- One of two hinged blades of a drone's rotor that turns anticlockwise, seen from above.
- Hinge: a 2.9 mm post, 6.2 mm from the rotor's axis, with 2.4 mm of height between hub and clamp. A 6.0 mm boss stands on the rotor's axis. The blade must swing 90° either way for folding.
- Lift: 0.14 N a blade at 6,850 rpm, and up to 0.25 N at 9,100.
- Room: the drone's nose comes within 58 mm of the rotor's axis. The arm's top rises to 1.5 mm below the hinge's middle height, 45 to 49 mm out from the hinge.
- It hits furniture and fingers, and should bend and not splinter.
- 1.2 million a year, plus spares.

A blade that strikes things should bend and spring back, so it is moulded in PP. It reaches 48 mm from the hinge, 54.2 mm from the axis, and passes the nose with about 4 mm.

In hover the air flows down at about 3.6 m/s. Near the root, at 17 mm, the blade moves at 12 m/s and meets the air 16° from above; at the tip it is 39 m/s and 5°. So the pitch falls from 20° to 11°, which leaves 4° of incidence near the root and 6° at the tip. It is highest midway, at about 7.5°: there the blade moves at 26 m/s, meets the air at 8° and has 15.4° of pitch. The width in plan falls from 14.4 to 8 mm, and the thickness from 1.15 to 0.9 mm, with 0.6 mm edges.

The eye is 2.2 mm thick with a 3.1 mm hole, so it swings freely. Its 0.2 mm of height play lets a resting tip droop by 0.2 × 48 / 5.4 = 1.8 mm. The blade therefore rises by 1.8 mm toward the tip and clears the arm. The neck is 5.2 mm wide and passes the boss when folded.

The model, in FreeCAD:

```python
"""Anticlockwise blade."""

import FreeCAD as App
import Part
from FreeCAD import Vector
import math

BLADE_POST_D = 2.9
EYE_R, EYE_H, BLADE_PLAY = 2.7, 2.2, 0.2
BLADE_L, NECK_L, NECK_HALF, NECK_T = 48, 3, 2.6, 2.0
BLADE_WIDEST, BLADE_TIP = (11, 7, 7.4, 20, 1.15), (BLADE_L, 4, 4, 11, 0.9)  # along the blade, leading edge, trailing edge, pitch, thickness
BLADE_EDGE, BLADE_CAMBER, TIP_CORNER = 0.6, 0.04, 1.0
BLADE_RISE = 1.8  # so that a blade that droops on its post clears the rear arm


def slope(degrees):
    return math.tan(math.radians(degrees))


def blade_line(x):
    """Leading edge, middle and trailing edge of an anticlockwise blade's camber line at x, and the thickness there."""
    along = (x - BLADE_WIDEST[0]) / (BLADE_L - BLADE_WIDEST[0])
    grown = min(max((x - NECK_L) / (BLADE_WIDEST[0] - NECK_L), 0), 1)
    grown = grown * grown * (3 - 2 * grown)
    lead, trail, pitch, thick = (neck + (a + (b - a) * along - neck) * grown
                                 for neck, a, b in zip((NECK_HALF, NECK_HALF, 0, NECK_T), BLADE_WIDEST[1:], BLADE_TIP[1:]))
    rise, camber = BLADE_RISE * max(along, 0), BLADE_CAMBER * (lead + trail) * grown / 2
    line = [Vector(x, y, rise + y * slope(pitch) + lift) for y, lift in ((lead, -camber), ((lead - trail) / 2, camber), (-trail, -camber))]
    return line, thick, NECK_T + (BLADE_EDGE - NECK_T) * grown


def spline(points):
    curve = Part.BSplineCurve()
    curve.interpolate(Points=points, Parameters=[0.0, 1.0, 2.0])
    return curve.toShape()


def blade_section(x):
    (lead, middle, trail), thick, edge = blade_line(x)
    edge, thick = Vector(0, 0, edge / 2), Vector(0, 0, thick / 2 + 0.01)
    back = spline([lead + edge, middle + thick, trail + edge])
    face = spline([trail - edge, middle - thick, lead - edge])
    return Part.Wire([back, Part.makeLine(trail + edge, trail - edge), face, Part.makeLine(lead - edge, lead + edge)])


BLADE_STATIONS = [NECK_L + 1.5 * k for k in range(31)]


def anticlockwise_blade():
    x, lead, trail = BLADE_TIP[:3]
    blade = Part.makeLoft([blade_section(station) for station in BLADE_STATIONS], True, False, False, 8)
    blade = blade.fuse(Part.Face(blade_section(NECK_L)).extrude(Vector(-NECK_L, 0, 0)))
    for y, side in ((lead, 1), (-trail, -1)):
        corner = [(x + 0.3, y - side * (TIP_CORNER + 0.5)), (x - 0.35, y - side * 0.35), (x - TIP_CORNER - 1, y + side * 0.5), (x + 0.3, y + side * 0.5)]
        outline = Part.makePolygon([Vector(px, py, -3) for px, py in corner + corner[:1]])
        blade = blade.cut(Part.Face(outline).extrude(Vector(0, 0, 9)))
    blade = blade.fuse(Part.makeCylinder(EYE_R, EYE_H, Vector(0, 0, -EYE_H / 2))).removeSplitter()
    return blade.cut(Part.makeCylinder((BLADE_POST_D + BLADE_PLAY) / 2, 2 * EYE_H, Vector(0, 0, -EYE_H)))


result = anticlockwise_blade()
Part.show(result)
```
